On each side of a multirotor a fore-and-aft member joins the front and rear motor corners, and steadies the rotor guards at its middle. Twenty are needed a year.

Measured along the member from its middle:
- The front and rear cross tubes have their near faces at ±158 mm.
- Split blocks hold it from ±144 mm outward, in seats 12.1 mm square, with glue.
- A vertical 2.5 mm dowel crosses each end at ±148.5 mm.
- A flat guard stay lies on top at the middle, held by one vertical M2.5 screw. That screw must take its full torque without crushing the member.
- A knock on the guards brings up to 70 N to the middle, sideways or vertically.
- It works in dust and dripping water.

The seats call for a 12 mm square section, and a sawn length of 6061-T6 tube with 1 mm walls gives it directly. It is 315 mm long, which leaves 0.5 mm to each cross tube, so the saw's tolerance never pushes the corners apart.

Taken as pinned over the 288 mm between the blocks, 70 N gives 70 x 288 / 4 = 5,040 N mm. Even bent vertically at the drilled middle, that is below 50 MPa.

The stay's screw would squeeze thin walls together. The lower wall therefore has a 4.6 mm hole, through which a round spacer goes up against the inside of the top wall. The top has only a 2.9 mm hole, so the spacer bears on it and takes the clamping force. The dowels' holes are 2.6 mm, drilled in a jig with the others. The tube is left bare, since 6061 resists damp well.

The model, in CadQuery:

```python
"""Side tube."""

import cadquery as cq

CLEAR_M25 = 2.9
ARM_Y = 166
TUBE, SIDE_TUBE, TUBE_WALL = 16, 12, 1
DOWEL_HOLE = 2.6
DOWEL_Y = 17.5
SIDE_TUBE_L = 2 * ARM_Y - TUBE - 1
CRUSH_HOLE = 4.6
SIGNS = (1, -1)


def pairs(x, ys):
    return [(side * x, y) for y in ys for side in SIGNS]


def square_tube(side, length):
    return (
        cq.Workplane("YZ")
        .rect(side, side)
        .rect(side - 2 * TUBE_WALL, side - 2 * TUBE_WALL)
        .extrude(length / 2, both=True)
    )


tube = (
    square_tube(SIDE_TUBE, SIDE_TUBE_L)
    .faces(">Z")
    .workplane(origin=(0, 0, 0))
    .hole(CLEAR_M25)
    .faces("<Z")
    .workplane(origin=(0, 0, 0))
    .hole(CRUSH_HOLE, SIDE_TUBE / 2)
    .faces(">Z")
    .workplane(origin=(0, 0, 0))
    .pushPoints(pairs(ARM_Y - DOWEL_Y, [0]))
    .hole(DOWEL_HOLE)
)

result = tube
```
